Piston rod of a model buggy's oil shock; 120,000 a year.

Heights run down from the piston's top face, at ride height.

- Piston: acetal, 2.5 mm thick, 3.1 mm hole; it must stay fixed both ways.
- Above it 19.9 mm is free, and the rod rises 13.5 mm on a bump.
- The body's floor lies at 5.6. The rod drops 2.5 mm, and whatever holds the piston from below then lands on that floor as the stop.
- Guide hole: 3.1 mm. An O-ring for a 3 mm rod sits between 10.7 and 12.6.
- Lower end: a nylon ball end with its face at 33.8 and an M3 hole 9 mm deep. A spring seat with a 3.2 mm hole rests on that face.
- Load: take 100 N, push or pull.
- The lower part is exposed to grit and damp.

What holds the piston from below has only 5.6 - 2.5 - 2.5 = 0.6 mm of height. A nut would not fit there, so the rod has a groove, 2.3 mm across at its floor, for a 0.6 mm clip. Above the piston there is room for a lock nut: the rod stands 4.9 mm above the piston's face, which leaves 1.5 mm at full bump.

The O-ring sweeps the rod from 8.2 to 26.1 mm. The groove ends at 3.1 mm and the lower thread starts at 33.6 mm, so neither reaches the seal.

The rod is 3 mm across and 46 mm long, with 7.3 mm screwed into the ball end. The groove is the weakest place: 100 N on 4.2 mm² is 24 MPa.

I choose drawn stainless steel 304, since rust would roughen the rod and wear the seal. The threads are rolled and the rod is polished.

The part in FreeCAD (millimetres):

```python
"""Shock rod. z runs down from the rod's top end, which lies 4.9 mm above the piston's top face."""

import math
import FreeCAD as App
import Part
from FreeCAD import Vector

AXLE_X = 137.5
CLIP_SEAT = 2.3
CLIP_GROOVE = 0.7
PIVOT_Y = 21
PIVOT_Z = 34
ARM_DROOP = 7.5
ARM_FRONT = 11.8
ARM_STUD = 52
TOWER_T, TOWER_X = 3, {1: 123, -1: -AXLE_X - 3}  # their rear faces
SHOCK_Y = 30
SHOCK_Z = 99.5
STUD_H = 5.5
LONG_STUD_H = 14
ROD_END_L = 17
PISTON_AT = 34.4
PISTON_T = 2.5
ROD_TOP = 29.5
ROD_GROOVE = PISTON_AT + PISTON_T - ROD_TOP - 0.1

SHOCK_FOOT = (
    AXLE_X + ARM_FRONT + STUD_H,
    PIVOT_Y + ARM_STUD * math.cos(math.radians(ARM_DROOP)),
    PIVOT_Z - ARM_STUD * math.sin(math.radians(ARM_DROOP)),
)
SHOCK_L = math.dist((TOWER_X[1] + TOWER_T + LONG_STUD_H, SHOCK_Y, SHOCK_Z), SHOCK_FOOT)
SEAT_AT = SHOCK_L - ROD_END_L
ROD_L = round(SEAT_AT + 7 - ROD_TOP)

rod = Part.makeCylinder(1.5, ROD_L)
rod = rod.makeChamfer(0.3, [e for e in rod.Edges if isinstance(e.Curve, Part.Circle)])
groove_at = Vector(0, 0, ROD_GROOVE)
groove = Part.makeCylinder(2, CLIP_GROOVE, groove_at).cut(
    Part.makeCylinder(CLIP_SEAT / 2, CLIP_GROOVE, groove_at)
)

result = rod.cut(groove)
Part.show(result)
```
